Output gear for the side brush of a floor robot. It sits in the nose of a slim arm; the brush hangs below. Heights are from the gear case's inner floor, up positive, in mm.

- Driven by a nylon pinion: 12 teeth, module 0.8, pressure angle 20°, profile shift +0.3, centre distance 19.2, face from 3.5 to 8.2. Below it, in one piece with it, is a wheel of radius 13.6, from 0.4 to 3.5. Wanted reduction: 3:1.
- Lower bearing 8 × 16 × 5, from -5.6 to -0.6.
- Upper support: a fixed peg, 3.9 across at its root at 11.5, tapering to 3.66 at its end at 4.5.
- The brush hub seats at -12.8 on a 5.6 mm square socket, held by one 2.2 mm thread-forming screw from below.
- Room round the teeth: radius 15.8, up to 8.5.
- Torque 0.03 N·m, 0.2 N·m at a jam; about 200 rpm.
- Quiet, greased, some dust.

300,000 needed a year.

Three to one on a 12-tooth pinion means 36 teeth, shifted in by 0.3 to keep the centre distance. Acetal suits it: it runs quietly on nylon, and takes a bearing seat and a screw thread in the same moulding.

At a jam the teeth carry 0.2 / 0.0144 = 14 N. On a 4 mm face, with a form factor of 0.25, that is 18 MPa, under a third of what acetal yields at. The factor is low because the teeth are shifted in. Their roots have a radius of 0.2 mm, where the stress peaks at about 1.45 times that, 26 MPa. With sharp corners the factor would be 0.22 and the stress 20 MPa, with a far higher peak in the corners. The pinion's tips pass 0.2 mm over the root, and so still clear the radius. The toothed rim stands on a 2 mm web, thinner than the face, so it cools evenly and stays round.

Below the web the hub steps down: a shoulder at -0.6 for the bearing, an 8 mm journal pressed into it over its first 3 mm, then a 5.5 mm square for the brush. The square sees about 6 MPa in torsion at a jam. A pilot hole in its end takes the screw.

From above, a 4.1 mm bore goes over the peg. The peg's taper leaves at least 0.16 mm all round, so in normal running the ball bearing alone holds the shaft, and the peg catches it only when it tilts by about 0.8°. The teeth have then moved 0.13 mm out of a working depth of 1.6 mm, and still mesh. The bore runs on down into the journal, which thins the thick middle.

The part in CadQuery (millimetres):

```python
"""Brush gear."""

import math
import cadquery as cq


def polar(radius, angle):
    return (radius * math.cos(math.radians(angle)), radius * math.sin(math.radians(angle)))


DRAFT = 1
TALL_DRAFT = 0.6
PRESS = 0.04  # interference of a press fit, on the diameter
LAND = 3  # the straight part of a seat; the rest is its lead-in
SMALL_SCREW = 2.2  # thread-forming
PILOT = {SMALL_SCREW: 1.75}
BRUSH_GEAR = (0.8, 36)
SHIFT, PRESSURE_ANGLE = 0.3, 20  # gears of 20 teeth or fewer are shifted out, their mates in
ROOT_R = 0.2  # at the roots of the teeth; it stays under the pinion's tips
HIGH_PLANE = (4, 8)
NOSE_Z = 17.9
BRUSH_CASE_Z = 25.2
BRUSH_SQUARE = 5.5


def lean(height, angle=DRAFT):
    return abs(height) * math.tan(math.radians(angle))


def turned(profile):
    """A profile of (r, z) about the z axis."""
    return cq.Workplane("XZ").polyline(profile).close().revolve(360, (0, 0), (0, 1))


def toothed(gear, z0, z1, root_r):
    """An involute gear with a tooth on +x."""
    module, count = gear
    shift, pressure = SHIFT if count <= 20 else -SHIFT, math.radians(PRESSURE_ANGLE)
    pitch = module * count / 2
    base, tip, root = pitch * math.cos(pressure), pitch + module * (1 + shift), pitch - module * (1.25 - shift)
    thick = (math.pi / 2 + 2 * shift * math.tan(pressure) - 0.08) / count + math.tan(pressure) - pressure
    radii = [base, (2 * base + tip) / 3, tip]
    half = [math.degrees(thick - math.tan(a) + a) for a in (math.acos(min(1, base / r)) for r in radii)]
    step = 360 / count

    outline = cq.Workplane("XY", origin=(0, 0, z0)).moveTo(*polar(root, -half[0]))
    for k in range(count):
        middle = step * k
        if k:
            outline = outline.lineTo(*polar(root, middle - half[0]))
        rising = [polar(r, middle - h) for r, h in zip(radii, half)]
        falling = [polar(r, middle + h) for r, h in zip(radii, half)]
        outline = (
            outline.lineTo(*rising[0])
            .threePointArc(rising[1], rising[2])
            .lineTo(*falling[2])
            .threePointArc(falling[1], falling[0])
            .lineTo(*polar(root, middle + half[0]))
        )
    return (
        outline.close()
        .extrude(z1 - z0)
        .edges("|Z")
        .filter(lambda e: abs(math.hypot(e.Center().x, e.Center().y) - root) < 0.01)
        .fillet(root_r)
    )


def output_wheel(gear, hub_d):
    """A toothed rim on a thin web."""
    wheel = toothed(gear, *HIGH_PLANE, ROOT_R)
    inside_d = gear[0] * (gear[1] - 3.1) - 4
    for z in (HIGH_PLANE[0], HIGH_PLANE[1] - 1):
        wheel = wheel.cut(
            cq.Workplane("XY", origin=(0, 0, z)).circle(inside_d / 2).circle(hub_d / 2).extrude(1)
        )
    return wheel


BRUSH_SEAT = NOSE_Z - 5.5

bearing, end = NOSE_Z + 6.7 - BRUSH_CASE_Z, BRUSH_SEAT - BRUSH_CASE_Z
journal_end, floor = bearing - 7, bearing - 5.5
journal_r = (8 + PRESS) / 2
pilot_r = PILOT[SMALL_SCREW] / 2

# the hub, and the journal: a press fit over its first LAND, with a lead-in from its end
shaft = turned([
    (0, HIGH_PLANE[0]),
    (5, HIGH_PLANE[0]),
    (5 - lean(HIGH_PLANE[0] - bearing), bearing),
    (journal_r, bearing),
    (journal_r, bearing - LAND),
    (journal_r - lean(7 - LAND, TALL_DRAFT), journal_end),
    (0, journal_end),
])

square = (
    cq.Workplane("XY", origin=(0, 0, journal_end))
    .placeSketch(cq.Sketch().rect(BRUSH_SQUARE, BRUSH_SQUARE).vertices().fillet(0.8))
    .extrude(end - journal_end, taper=TALL_DRAFT)
)

# the screw's well from above, and its pilot from the end
bore = turned([
    (0, HIGH_PLANE[1]),
    (4.1 / 2, HIGH_PLANE[1]),
    (4.1 / 2 - lean(HIGH_PLANE[1] - floor, TALL_DRAFT), floor),
    (pilot_r - lean(floor - end, TALL_DRAFT), floor),
    (pilot_r, end + 0.3),
    (pilot_r + 0.3, end),
    (0, end),
])

result = output_wheel(BRUSH_GEAR, 10).union(shaft).union(square).cut(bore)
```
